- Follows a fixed steel track and, at one station, the groove of a sliding block, to hold and tilt a tool pot.
- The track and groove need a true cylinder 24 mm across and 16 mm wide.
- Turns on a fixed steel pin, 5.96 mm in diameter, on the same axis.
- Sits centred between two plastic cheeks, at least 16.7 mm apart over its width.
- Radial load: up to 410 N, at low speed, often standing still under load.
- Surroundings: coolant mist, -10 to 60 °C; the pin is greased at each service.
- Quantity: 60,000 a year.

Acetal runs well on greased steel, takes up little water and moulds in one shot with its bore. The pressure on the pin is low: 410 / (5.96 × 15) = 4.6 MPa.

A solid roller would be 8.9 mm thick from bore to tread. It would sink and come out of round, so both faces are hollowed. That leaves a rim and a hub of about 2.5 mm, a 2 mm web in the middle and eight ribs, 1.5 mm thick, on each side to carry the load from tread to hub. The ribs stop 1 mm below the faces, so only the rim and hub can rub on the cheeks.

The hollows have 1 degree of draft. The tread has none, since the track needs a true cylinder, and the acetal shrinks away from the mould there. The bore is 6.2 mm, which leaves 0.24 mm of running play, and is countersunk at both ends.

CAD program (CadQuery, mm):

```python
"""Roller."""

import math

import cadquery as cq

DRAFT = 1
LIGHT_R = 0.6
ROLLER_D, ROLLER_W, ROLLER_WALL = 24, 16, 2.5
ROLLER_BORE, ROLLER_SINK, ROLLER_WEB = 6.2, 7.2, 2  # it runs on its pin in lithium grease
ROLLER_RIBS, ROLLER_RIB_T, ROLLER_RIB_DROP = 8, 1.5, 1

face, rim_in, hub = ROLLER_W / 2, ROLLER_D / 2 - ROLLER_WALL, ROLLER_BORE / 2 + ROLLER_WALL
slope = math.tan(math.radians(DRAFT))

# the hollow of one side, open at the face
lean = (face - ROLLER_WEB / 2) * slope
hollow = (
    cq.Workplane("XZ")
    .polyline([
        (hub, face),
        (rim_in, face),
        (rim_in - lean, ROLLER_WEB / 2),
        (hub + lean, ROLLER_WEB / 2),
    ])
    .close()
    .revolve(360, (0, 0, 0), (0, 1, 0))
)

# each bar across the roller leaves two ribs, thicker towards the web
rib_top, rib_foot = ROLLER_RIB_T / 2, ROLLER_RIB_T / 2 + face * slope
bar = (
    cq.Workplane("YZ")
    .polyline([
        (-rib_top, face - ROLLER_RIB_DROP),
        (rib_top, face - ROLLER_RIB_DROP),
        (rib_foot, -ROLLER_RIB_DROP),
        (-rib_foot, -ROLLER_RIB_DROP),
    ])
    .close()
    .extrude(ROLLER_D / 2, both=True)
)
for k in range(ROLLER_RIBS // 2):
    hollow = hollow.cut(bar.rotate((0, 0, 0), (0, 0, 1), k * 360 / ROLLER_RIBS))

# the floor and upright edges of the pockets between the ribs
hollow = hollow.edges(
    cq.selectors.BoxSelector(
        (-ROLLER_D, -ROLLER_D, 0), (ROLLER_D, ROLLER_D, face - 2 * ROLLER_RIB_DROP)
    )
).fillet(LIGHT_R)

roller = (
    cq.Workplane("XY")
    .circle(ROLLER_D / 2)
    .extrude(ROLLER_W / 2, both=True)
    .edges("%CIRCLE")
    .fillet(LIGHT_R)
    .faces(">Z")
    .workplane(origin=(0, 0, 0))
    .cskHole(ROLLER_BORE, ROLLER_SINK, 90)
    .faces("<Z")
    .workplane(origin=(0, 0, 0))
    .cskHole(ROLLER_BORE, ROLLER_SINK, 90)
    .cut(hollow)
    .cut(hollow.mirror("XY"))
)

result = roller
```
